Behind a robot's turning axis, two cable bundles arch over and run down the right side of an upright wall. They need cover against knocks and hot swarf.

Positions are from the turning axis (x forward, y left) and the base's mounting face (z up).

- One clamp holds the bundles at x −112, z 692. The next is at x −208, z 590. Both reach out to y −52.
- At x −192, z 505 the bundles split into single cables. Some leave forward through x −135, y −60, z 460, and that way must stay open.
- Three cast posts, about 20 mm across, end at y −60. They stand at x −282, z 425; x −176, z 425; and x −282, z 530.
- A grease nipple on the wall, at x −306, z 626, points outward and ends at y −24.5. A grease gun must reach it.
- Someone may lean on it: 100 N at any point.
- The outer side is free. It must come off for cable work.
- 3,000 a year.

The posts already stand 8 mm clear of the clamps, so a flat sheet is enough against knocks and swarf from the side. From above it is not: the 62 mm between wall and sheet would be open, and hot swarf could fall onto the bundles. So the top edge rises to z 745 and bends 50 mm in toward the wall, which clears the first clamp's top at z 736 by 6 mm. The 12 mm left open at the wall lie beside the bundles, not over them. Even so the arch ahead of the first clamp stays open from above, so the harness's designer is asked for a heat-proof sleeve there, 200 mm long on each bundle.

The sheet reaches from z 405 to 745 and back to x −310. At the top it comes forward to x −115, over the rear of the first clamp. Lower down its front edge steps back to x −155, which leaves the cables at x −135 their way out.

A straight rear edge would hide the grease nipple by 4 mm, and no gun would get onto it unless the sheet came off. So above z 590 that edge steps forward to x −280. That leaves 26 mm beside the nipple's axis for the gun, and still covers the second clamp.

All three posts are low, so the top front corner hangs free, about 270 mm from the line through the two nearest screws. The sheet is weakest from the rear edge through the upper post to the front edge at z 488, a line 163 mm long and 257 mm from that corner. A 100 N push on the corner gives 25.7 N m there. At 3.04 mm that is 102 MPa. From the inner corner of the rear edge's step to the front edge the line is shorter, 136 mm, but only 208 mm from the pushed corner, which makes 99 MPa; both are safe for S235.

Three M6 screws through 6.6 mm holes let it come off quickly. It is laser cut with rounded corners and bent once, its edges are broken on both sides because hands and cables touch them, and it is powder coated.

The part in FreeCAD (millimetres):

```python
"""Cable shield."""

import math
import FreeCAD as App
import Part
from FreeCAD import Vector

CLEARANCE = 6.6  # for M6

SHEET, SHEET_RADIUS = 3.04, 3.5
SHIELD_BEND = 745 - SHEET - SHEET_RADIUS  # the roof over the bundles then has its top at z 745
ROOF_X, ROOF_WIDE, ROOF_DEEP = -197.5, 165, 50
# above z 590 the rear edge steps forward, so that a grease gun reaches the nipple
SIDE = [(-310, 405, 10), (-155, 405, 10), (-155, 640, 20), (-115, 680, 10),
        (-115, SHIELD_BEND), (-280, SHIELD_BEND), (-280, 590, 10), (-310, 590, 10)]
BOLTS = [(-282, 425), (-176, 425), (-282, 530)]


def outline(corners):
    """The face within corners (x, y) or (x, y, radius)."""
    points, ends, edges = [Vector(c[0], c[1], 0) for c in corners], [], []
    for k, corner in enumerate(corners):
        p = points[k]
        if len(corner) == 2:
            ends.append((p, None, p))
            continue
        a = (points[k - 1] - p).normalize()
        b = (points[(k + 1) % len(points)] - p).normalize()
        half = a.getAngle(b) / 2
        reach = corner[2] / math.tan(half)
        middle = p + (a + b).normalize() * (corner[2] * (1 / math.sin(half) - 1))
        ends.append((p + a * reach, middle, p + b * reach))
    for before, (start, middle, end) in zip(ends[-1:] + ends, ends):
        edges.append(Part.LineSegment(before[2], start).toShape())
        if middle:
            edges.append(Part.Arc(start, middle, end).toShape())
    return Part.Face(Part.Wire(edges))


def leaf(wide, long, corner):
    """A plain flange's face."""
    return outline([(-wide / 2, 0), (wide / 2, 0), (wide / 2, long, corner), (-wide / 2, long, corner)])


side = outline(SIDE).extrude(Vector(0, 0, SHEET))
side = side.cut([Part.makeCylinder(CLEARANCE / 2, SHEET + 2, Vector(x, y, -1)) for x, y in BOLTS])

# the bend, and the roof beyond it
x0, x1 = ROOF_X - ROOF_WIDE / 2, ROOF_X + ROOF_WIDE / 2
section = Part.Face(Part.makePolygon([
    Vector(x0, SHIELD_BEND, 0),
    Vector(x1, SHIELD_BEND, 0),
    Vector(x1, SHIELD_BEND, SHEET),
    Vector(x0, SHIELD_BEND, SHEET),
    Vector(x0, SHIELD_BEND, 0),
]))
bend = section.revolve(Vector(ROOF_X, SHIELD_BEND, -SHEET_RADIUS), Vector(-1, 0, 0), 90)

roof = leaf(ROOF_WIDE, ROOF_DEEP - SHEET_RADIUS, 10).extrude(Vector(0, 0, SHEET))
roof.Placement = App.Placement(Vector(ROOF_X, SHIELD_BEND + SHEET_RADIUS, -SHEET_RADIUS),
                               App.Rotation(Vector(1, 0, 0), -90))

result = side.multiFuse([bend, roof]).removeSplitter()
Part.show(result)
```
